This is the middle tier of a small servo's case, 20,000 a year: it holds an upright motor (17.1 mm across, 18 long, nose 4.7 x 1, locating hole 1.6 mm at 5.2 mm radius) and the gear train above it, and must pass a 41 x 20.5 mm panel hole. Measured from the motor's axis and front face, one 1.5 mm gear pin starts 4.8 mm up on that axis, a second starts at face level 9.2 mm along the case, and a 6 x 10 x 3 mm bearing, its inner ring fixed and its outer ring turning, stands 5.1 mm up at 20.575 mm, taking up to 105 N sideways. A 4.1 mm motor pinion reaches 2.8 mm up and meets a 15.5 mm gear on the second pin, a hollow gear with a 7 mm bore turns over the motor axis, a 17 x 32.4 mm board lies under the motor, and four 2 mm screws on 15.4 x 36 mm, centred 10.375 mm from the motor axis, clamp a cover at each end. The lead's grommet, 6.2 mm wide at the neck, is squeezed to 3.2 mm high between this piece and the lower cover, in the end wall far from the motor, its middle 18.9 mm below the motor's face.

Every gear centre depends on this piece, so one moulding carries the motor, both pins and the bearing. PA6-GF30 keeps those seats stiff.

The deck is 1.1 mm thick. Over the motor pinion it rises as a 6.5 mm bridge, whose 4.75 mm mouth also centres the motor's nose. The bridge is cut away where the large gear reaches in. A boss on top holds the first pin 2.25 mm deep. The second pin stands on the wall beside the motor well. Both seats are 1.485 mm for a light press.

The bearing sits on a 5.98 mm journal. Its pedestal is 7.2 mm across at the deck and tapers, so it touches the inner ring only. Ribs under the deck tie it to the walls. A 1.55 mm peg enters the motor's face and stops it turning.

The well is 17.2 mm across at the top, with walls of about 1.2 mm. Half a degree of draft lets the cores out, and the long screw holes are cored from both ends.

The part in CadQuery (millimetres):

```python
"""Middle case.

It is built where it stands: z up from the underside of the lower cover, y along the case from its middle.
The motor's axis is at y = -10.375, and its front face, which looks up, at z = 21.9.
"""

import math
import cadquery as cq

CASE_W, CASE_L, CASE_R = 19.6, 40.0, 1.5  # at the upper seam; the draft brings the foot to 20 x 40.4
DRAFT, STEP_DRAFT, LIP_DRAFT = 0.5, 1.0, 2.0
WALL = 1.0
MID_WALL = 1.0
LAP = 0.6
RIM = 0.4
SCREW_X = 7.7
SCREW_Y = 18.0
SCREW_HOLE = 2.2
MID_POST_R = 2.1
LEAD_IN = 0.3
COVER_H = 2.8
DECK_Z, DECK_T = 23.0, 1.1
DECK_RIB_W, DECK_RIB_H = 0.9, 2.5  # under the output's pedestal
FOOT_SEAM, TOP_SEAM = COVER_H - LAP, DECK_Z + LAP
EDGE_R = 0.5
BLEND_R = 0.2
PIN_SPAN, OUT_SPAN = 9.2, 11.375
STAGE_1 = (0.3, 11, 51, 0.35, 20, PIN_SPAN)
OUT_Y = 10.2
MID_Y = OUT_Y - OUT_SPAN
FAR_Y = MID_Y - PIN_SPAN
HUB_GAP = 0.05
G1_FACE = 1.2
G2_FACE = 1.5
DECK_GAP = 0.3
G1_GAP = 0.55
G2_GAP = 0.45
G1_Z = DECK_Z + DECK_GAP
G2_Z = G1_Z + G1_FACE + G1_GAP
G4_Z = G2_Z + G2_FACE + G2_GAP
G1_RECESS_H = 0.4
G2_HUB_Z = 3.95
LONG_PIN_Z = DECK_Z - DECK_T
SHORT_PIN_Z = 26.7
PIN_SEAT = 1.485
PIN_BOSS_D = 3.6
HOOD_D, HOOD_BORE, HOOD_ROOF, HOOD_GAP, HOOD_BOSS_D = 6.5, 4.75, 25.0, 0.2, 3.9  # the bridge that carries the short pin over the motor pinion
BEARING_W = 3.0
LOW_BEARING_Z = G4_Z
INNER_RING_D = 7.2
BEARING_RELIEF = 0.2
JOURNAL_D = 5.98
JOURNAL_CORE_D = 3.8
JOURNAL_TOP = LOW_BEARING_Z + BEARING_W - BEARING_RELIEF
MOTOR_D = 17.1
MOTOR_Z, WELL_PLAY, WELL_WALL, WELL_WRAP = DECK_Z - DECK_T, 0.1, 1.35, 2.5
PEG_Y = -5.2
PEG_D = 1.55
PEG_H = 0.9
BOARD_ROOM = 1.0  # between the cover's corner pads and the middle case's ledge
BOARD_TOP = COVER_H + BOARD_ROOM
LEAD_Z = 3.0
NECK_W = 6.2
NECK_H = 3.2


def lean(height, angle=DRAFT):
    """How far a drafted wall leans over a height."""
    return height * math.tan(math.radians(angle))


def level(z):
    return cq.Workplane("XY", origin=(0, 0, z))


def hanging(z):
    """A sketch plane whose extrusions go down; y keeps its sense."""
    return cq.Workplane(cq.Plane(origin=(0, 0, z), xDir=(-1, 0, 0), normal=(0, 0, -1)))


def drafted(plane, outline, height, angle):
    """An extrusion whose sides lean in from the sketch by a draft angle."""
    return plane.placeSketch(outline).extrude(height, taper=angle)


def case_outline(grown):
    """The plan of the case, grown or shrunk by so much a side."""
    return cq.Sketch().rect(CASE_W + 2 * grown, CASE_L + 2 * grown).vertices().fillet(CASE_R + grown).reset()


def room_outline(grown, post_r):
    """The plan inside the walls, less the four corner posts."""
    return (
        cq.Sketch()
        .rect(CASE_W + 2 * grown, CASE_L + 2 * grown)
        .rarray(2 * (SCREW_X + post_r), 2 * (SCREW_Y + post_r), 2, 2)
        .rect(4 * post_r, 4 * post_r, mode="s")
        .reset()
        .vertices("not(<X or >X or <Y or >Y)")
        .fillet(post_r)
        .reset()
        .vertices("<X or >X or <Y or >Y")
        .fillet(EDGE_R)
        .reset()
    )


def pinion_tip_r(stage):
    return stage[0] * (stage[1] / 2 + stage[3] + 1)


def wheel_tip_r(stage):
    """The teeth work two modules deep."""
    return stage[5] - pinion_tip_r(stage) + 2 * stage[0]


def middle_room():
    """All that is hollow in the middle case from below: lap, board room, motor well, bay, pinion room and lead notch."""
    at_foot, depth = lean(TOP_SEAM - COVER_H), MOTOR_Z - BOARD_TOP
    well_r = (MOTOR_D + WELL_PLAY) / 2
    walls = room_outline(at_foot - MID_WALL - lean(BOARD_ROOM), MID_POST_R + lean(BOARD_ROOM))
    room = drafted(level(FOOT_SEAM), case_outline(at_foot - RIM), LAP, LIP_DRAFT)
    room = room.union(drafted(level(COVER_H), room_outline(at_foot - MID_WALL, MID_POST_R), BOARD_ROOM, DRAFT))

    # motor well, cored out beside the far posts
    beside_posts = (
        walls.copy()
        .push([(0, FAR_Y - WELL_WRAP + CASE_L / 2)])
        .rect(2 * CASE_W, CASE_L, mode="s")
        .reset()
    )
    well = drafted(level(BOARD_TOP), beside_posts, depth, DRAFT).union(
        cq.Workplane(obj=cq.Solid.makeCone(well_r + lean(depth), well_r, depth, cq.Vector(0, FAR_Y, BOARD_TOP)))
    )
    room = room.union(well)

    # room under the output, behind a curved cross wall
    bay = (
        walls.copy()
        .push([(0, FAR_Y)])
        .circle(well_r + WELL_WALL - lean(depth), mode="s")
        .reset()
        .push([(0, FAR_Y - CASE_L / 2)])
        .rect(2 * CASE_W, CASE_L, mode="s")
        .reset()
        .vertices("<Y")
        .fillet(EDGE_R + lean(depth))
        .reset()
    )
    room = room.union(drafted(level(BOARD_TOP), bay, depth, DRAFT))

    # the pedestal runs on under the deck, tied to the four walls
    ribs = hanging(MOTOR_Z).center(0, OUT_Y)
    room = room.cut(ribs.circle(JOURNAL_CORE_D / 2 + WALL).extrude(DECK_RIB_H, taper=DRAFT))
    room = room.cut(ribs.rect(CASE_W, DECK_RIB_W).extrude(DECK_RIB_H, taper=DRAFT))
    room = room.cut(
        ribs.rect(DECK_RIB_W, 2 * (OUT_Y - FAR_Y - well_r) - WELL_WALL).extrude(DECK_RIB_H, taper=DRAFT)
    )

    # core of the pedestal, blind to keep grease off the board
    core_h = JOURNAL_TOP - WALL - MOTOR_Z + DECK_RIB_H
    room = room.union(
        level(MOTOR_Z - DECK_RIB_H).center(0, OUT_Y).circle(JOURNAL_CORE_D / 2).extrude(core_h, taper=DRAFT)
    )

    # the motor's peg and its lead-in
    room = room.cut(
        level(MOTOR_Z - PEG_H)
        .center(0, FAR_Y + PEG_Y)
        .circle(PEG_D / 2)
        .extrude(PEG_H)
        .faces("<Z")
        .chamfer(LEAD_IN)
    )

    # pinion room; its mouth centres the motor's nose
    room = room.union(
        level(MOTOR_Z).center(0, FAR_Y).circle(HOOD_BORE / 2).extrude(HOOD_ROOF - MOTOR_Z, taper=DRAFT)
    )

    # upper half of the grommet's notch
    notch = (
        cq.Workplane("XZ", origin=(0, CASE_L / 2 + WALL, 0))
        .center(0, LEAD_Z - NECK_H / 2)
        .rect(NECK_W, 2 * NECK_H)
        .extrude(2 * WALL + MID_WALL)
        .edges("|Y")
        .fillet(EDGE_R)
    )
    return room.union(notch)


height = TOP_SEAM - FOOT_SEAM
hood_top, mid_seat_top, far_seat_top = HOOD_ROOF + WALL, G1_Z + G1_RECESS_H - HUB_GAP, G2_Z + G2_HUB_Z - HUB_GAP
case = drafted(level(FOOT_SEAM), case_outline(lean(height)), height, DRAFT)
case = case.cut(drafted(hanging(TOP_SEAM), case_outline(-RIM), LAP, LIP_DRAFT))

# bridge over the pinion, with the short pin's boss
for d, top in ((HOOD_D, hood_top), (HOOD_BOSS_D, far_seat_top)):
    case = case.union(level(DECK_Z).center(0, FAR_Y).circle(d / 2).extrude(top - DECK_Z, taper=STEP_DRAFT))

# pedestal and journal of the lower bearing; the pedestal touches the inner ring only
case = case.union(
    level(DECK_Z).center(0, OUT_Y).circle(INNER_RING_D / 2).extrude(LOW_BEARING_Z - DECK_Z, taper=STEP_DRAFT)
)
case = case.union(
    level(LOW_BEARING_Z).center(0, OUT_Y).circle(JOURNAL_D / 2).extrude(JOURNAL_TOP - LOW_BEARING_Z)
)
case = case.faces(">Z").chamfer(LEAD_IN)
case = case.edges(cq.selectors.NearestToPointSelector((0, OUT_Y, DECK_Z))).fillet(EDGE_R)

# the first gear reaches into the bridge and passes the pedestal
clear_r = wheel_tip_r(STAGE_1) + HOOD_GAP
clear_h = far_seat_top - DECK_Z
case = case.cut(
    cq.Workplane(obj=cq.Solid.makeCone(clear_r, clear_r + lean(clear_h), clear_h, cq.Vector(0, MID_Y, DECK_Z)))
)

# boss for the long pin
case = case.union(
    level(DECK_Z).center(0, MID_Y).circle(PIN_BOSS_D / 2).extrude(mid_seat_top - DECK_Z, taper=LIP_DRAFT)
)
case = case.edges(cq.selectors.NearestToPointSelector((0, MID_Y, DECK_Z))).fillet(BLEND_R)

case = case.cut(middle_room())

# pin seats; the long pin stands on the cross wall
for y, floor, top in ((MID_Y, LONG_PIN_Z, mid_seat_top), (FAR_Y, SHORT_PIN_Z, far_seat_top)):
    case = case.cut(level(floor).center(0, y).circle(PIN_SEAT / 2).extrude(top - floor))
    case = case.cut(
        cq.Workplane(
            obj=cq.Solid.makeCone(
                PIN_SEAT / 2, PIN_SEAT / 2 + LEAD_IN / 2, LEAD_IN / 2, cq.Vector(0, y, top - LEAD_IN / 2)
            )
        )
    )

# screw holes, cored from both ends
half = (DECK_Z - COVER_H) / 2
for end in (level(COVER_H), hanging(DECK_Z)):
    case = case.cut(
        end.rarray(2 * SCREW_X, 2 * SCREW_Y, 2, 2)
        .circle(SCREW_HOLE / 2 + lean(half))
        .extrude(half, taper=DRAFT)
    )

result = case
```
